An interferometer head has an open room for its optics, and this part closes it against dust and stray light once the beams are aimed. Take the head's centre as datum, x to the rear. The housing is 120 x 72 mm with 8 mm corners. The room spans x = -33 to 42 and y = ±33, and optics end 2 mm below its rim. A nose standing 3 mm above the rim begins at x = -44. The housing has M2.5 threads, 6 mm deep, at x = -38 and 52, y = ±27. At (52, 0) the 7 mm head of a locking screw stands 3 mm above the rim; it must stay in place and in reach when the room is opened. Above the rim 25 mm are free. Thirty a year.

A flat plate is enough, since the optics stay below the rim. It is laser-cut from 3 mm aluminium, which brings it level with the nose and with the locking screw's head.

The outline follows the housing and stops 0.3 mm short of the nose, so the lid drops in without fitting work. It is 103.7 mm long and 72 mm wide. Beside the room it rests on only 3 mm of wall, so its four screws sit at the ends, where the rim is 10 mm wide or more. They are countersunk M2.5 screws; their heads take 1.6 mm of the thickness.

An 8 mm hole clears the locking screw by 0.5 mm all round. The lid can then come off for service while the head stays locked and aimed.

CAD program (build123d, mm):

```python
"""Head lid."""

from build123d import *

DOWN = (Align.CENTER, Align.CENTER, Align.MAX)
CLEAR = {2.5: 2.9, 3: 3.4, 4: 4.5, 5: 5.5, 6: 6.6, 12: 14}
COUNTERBORE = {3: (6.5, 4.5), 4: (8, 4.5), 6: (11, 6.5)}
SUNK_HEAD = 2.24  # ISO 10642 head, in screw diameters
HEAD_L = 120
HEAD_W = 72
HEAD_CORNER = 8
LID_T = 3
LID_SEAM = -44
HEAD_NOSE = -50
HEAD_TAIL = 52
HEAD_SCREWS = [(HEAD_NOSE, -30), (HEAD_NOSE, 30), (HEAD_TAIL, 0)]
LID_SCREWS = [(x, y) for x in (-38, 52) for y in (-27, 27)]


def spots(places, points):
    return [place * Pos(*p) for place in places for p in points]


def mouths(plane, points):
    plane = plane if isinstance(plane, Plane) else Plane.XY.offset(plane)
    return Locations(*spots([plane.location], points))


def drilled(plane, points, d, depth):
    with mouths(plane, points):
        Cylinder(d / 2, depth, align=DOWN, mode=Mode.SUBTRACT)


def countersunk(plane, points, m, through):
    drilled(plane, points, CLEAR[m], through)
    with mouths(plane, points):
        Cone(m / 2, SUNK_HEAD * m / 2, (SUNK_HEAD - 1) * m / 2, align=DOWN, mode=Mode.SUBTRACT)


with BuildPart() as p:
    with BuildSketch():
        RectangleRounded(HEAD_L, HEAD_W, HEAD_CORNER)
        split(bisect_by=Plane.YZ.offset(LID_SEAM + 0.3))
    extrude(amount=LID_T)
    drilled(LID_T, HEAD_SCREWS[2:], COUNTERBORE[4][0], LID_T)
    countersunk(LID_T, LID_SCREWS, 2.5, LID_T)

result = p.part
```
